When the cubicle's earthing switch closes, it pushes a flat slide 15 mm into the breaker's truck, where the slide grips the racking screw and locks it. Your part guides that slide inside the truck, seats its return spring and stops it on the way out.

It stands on the truck's steel floor, 245 mm from the racking screw's axis. The slide's stem is 10 mm high and 5 mm thick, and its middle runs 17 mm above the floor. Inboard of your part the slide steps up to 32 mm above the floor; that shoulder comes to rest against you. Outboard sits a coil spring of 14 mm outside diameter round the stem, pressing with up to 31 N.

With 25 N m on the crank, the locked slide pushes up or down with at most 25 / 0.245 = 102 N. The housing begins 38 mm above the floor. Dusty indoor air. 1,500 a year.

A single upright plate can guide, stop and seat the spring, because all three happen at the same place on the slide. I cut it by laser from 3 mm S355, weld it across the slide's path and zinc plate it with the truck.

The window is 10.4 x 5.4 mm, which leaves the stem 0.2 mm on every side.

The plate is 32 mm high, as high as the slide's shoulder. That gives the shoulder almost 10 mm of face to rest on above the window. A width of 24 mm carries the 14 mm spring with 5 mm to spare on each side. The two upper corners are rounded to 3 mm.

The spring bends the plate at its weld with 31 N × 17 mm / 36 mm³ = 15 MPa. The 102 N from a forced crank acts in the plate's own plane, where it is stiff. No rib or foot is needed.

The part in CadQuery (millimetres):

```python
"""Slide lug.

x = 0 is the middle of the plate's thickness; the racking screw's axis lies at x = 245.
The top of the truck's floor lies at z = 9, the slide's middle at y = -28.
"""

import cadquery as cq

PAN_T = 3
PAN_Z = 6
RACK_Z = 26
SLIDE_PLAY = 0.4
SLIDE_Y = -28
SLIDE_T = 5
SLIDE_STEM_H = 10
SLIDE_TOP_Z = 41
SLIDE_LUG_W = 24

floor = PAN_Z + PAN_T
height = SLIDE_TOP_Z - floor

lug = (
    cq.Workplane("XY", origin=(0, SLIDE_Y, floor))
    .box(PAN_T, SLIDE_LUG_W, height, centered=(True, True, False))
    .edges("|X and >Z")
    .fillet(PAN_T)
)

slide_window = cq.Workplane("XY", origin=(0, SLIDE_Y, RACK_Z)).box(
    PAN_T, SLIDE_T + SLIDE_PLAY, SLIDE_STEM_H + SLIDE_PLAY
)

result = lug.cut(slide_window)
```
